On an inspection drone, each rotor arm is a 16 mm tube held in two clamps between two hub plates. This part is the upper half of one clamp. Heights count from the arm's axis.
- Below it is a seat, 32 mm wide and 8 mm long along the arm. Its top face is 0.25 mm under the axis, with M3 threads 12 mm to each side of the axis at mid-length.
- Above it is a flat plate, underside at 11 mm, with 3.4 mm holes 6 mm to each side.
- The plate must be supported and held here, yet come off while the arm stays clamped.
- The joint must still have a gap to close when it grips.
- Load: the rotor lifts 14 N at 300 mm from the aircraft's centre. The clamps stand at 62 and 102 mm.
- Outdoor use, damp air.
- 80 a year.

The outer clamp is the harder worked: 14 × (300 − 62) / 40 = 83 N pushes this half upward, or 42 N on each of two screws. That is light, so the plates around it set the shape.

I profile it from 6061-T6 bar, 32 mm wide and 8 mm thick, with a 16 mm half bore. It starts 0.25 mm above the axis, which leaves a 0.5 mm gap to close on the tube, and rises to the plate at 11 mm, so 3 mm of metal stands over the arm.

The plate must come off alone, so there are two separate pairs of holes. The clamp screws sit in 6 mm counterbores with their floor at 4 mm. A 3 mm head then ends 4 mm below the plate. The inner pair is tapped M3 for the plate, where the metal is over 5 mm deep at the hole's centre. Bevels of 7 mm take off the outer corners, which carry nothing. Anodising keeps the damp off.

The part in build123d (millimetres):

```python
"""Clamp half. Lies flat: y runs up from the arm's axis to the plate, z along the arm. The upper plate has screws of its own, so the arms stay clamped when it is off."""

from build123d import *

M3_CLEAR = 3.4
ARM_D = 16
CLAMP_GAP = 0.5
CLAMP_W = 32
CLAMP_T = 8
CLAMP_PITCH = 24
PLATE_PITCH = 12
CLAMP_BEVEL = 7
CLAMP_EAR = 4
CLAMP_CBORE_D = 6
HUB_GAP = 22


def clamp_profile():
    with BuildSketch() as profile:
        with Locations((0, CLAMP_GAP / 2)):
            Rectangle(CLAMP_W, (HUB_GAP - CLAMP_GAP) / 2, align=(Align.CENTER, Align.MIN))
        chamfer(profile.vertices().group_by(Axis.Y)[-1], CLAMP_BEVEL)
        Circle(ARM_D / 2, mode=Mode.SUBTRACT)
        chamfer(profile.vertices().group_by(Axis.Y)[0], 0.5)
    return profile.sketch


def clamp_holes(pitch, y=0):
    return [Pos(s * pitch / 2, y, CLAMP_T / 2) * Rot(-90, 0, 0) for s in (-1, 1)]


with BuildPart() as half:
    extrude(clamp_profile(), CLAMP_T, (0, 0, 1))
    with Locations(*clamp_holes(CLAMP_PITCH, HUB_GAP / 2)):
        CounterBoreHole(M3_CLEAR / 2, CLAMP_CBORE_D / 2, HUB_GAP / 2 - CLAMP_EAR)
    with Locations(*clamp_holes(PLATE_PITCH)):
        Hole(1.5)  # M3

result = half.part
```
